We need the fixed block that ends the turning of a robot's base. It sits in a radial slot 20.1 mm wide and 10 mm deep in an iron lug. The slot's floor has two M10 threads, 203 and 225 mm from the turning axis. Its walls run straight from 192 mm radius, where the rounded corners of its closed inner end begin, out to the lug's end at 239 mm. All heights are from that floor.

A striker on the turning part comes round from either side. It covers heights from 13 mm up and radii out to 221 mm. A rubber pad, 28 × 19 × 10 mm, will be glued to each flank to meet it, between heights 11 and 30. In a slow overrun the drive pushes with 700 N m, which is 3.4 kN at 208 mm radius.

The turning part's rim runs at 185 mm radius, and a corner of it sweeps over the block at a height of 32 mm. Nothing may touch it, screw heads included. 300 a year.

The block has to pass 3.4 kN into the slot and stay under a corner that sweeps past at 32 mm. I make it 30 mm high, which leaves 2 mm. Bright C45 flat bar, 20 mm wide, fits the slot as bought, so its flanks need no milling.

At 44 mm long it bears on the slot's wall over 44 × 10 mm, at 3,400 / 440 = 8 MPa on average. The slot takes the push, and the screws hold the block down against tipping. Its inner end lies at 192 mm radius, 7 mm clear of the rim.

The two 11 mm holes are counterbored 17 mm wide and 11 mm deep, so the 10 mm screw heads sit below the top. That leaves only 1.5 mm of steel at each flank beside the heads. It is the weakest place, and a fast hit may dent it. The block is simple enough to replace.

The model, in CadQuery:

```python
"""Stop block. z = 0 is the slot's floor; x runs along the slot from the block's middle, which lies 214 mm from the turning axis."""

import cadquery as cq

CLEAR = {3: 3.4, 4: 4.5, 5: 5.5, 6: 6.6, 8: 9, 10: 11, 12: 13.5}
STOP_BLOCK = (44, 20, 30)
STOP_BLOCK_HOLES = ((-11, 0), (11, 0))  # centres
STOP_BLOCK_SEATS = (17, 19)  # diameter, level of the floor

seat_d, seat_floor = STOP_BLOCK_SEATS

result = (
    cq.Workplane("XY")
    .box(*STOP_BLOCK, centered=(True, True, False))
    .faces(">Z")
    .workplane(origin=(0, 0, STOP_BLOCK[2]))
    .pushPoints(STOP_BLOCK_HOLES)
    .cboreHole(CLEAR[10], seat_d, STOP_BLOCK[2] - seat_floor)
)
```
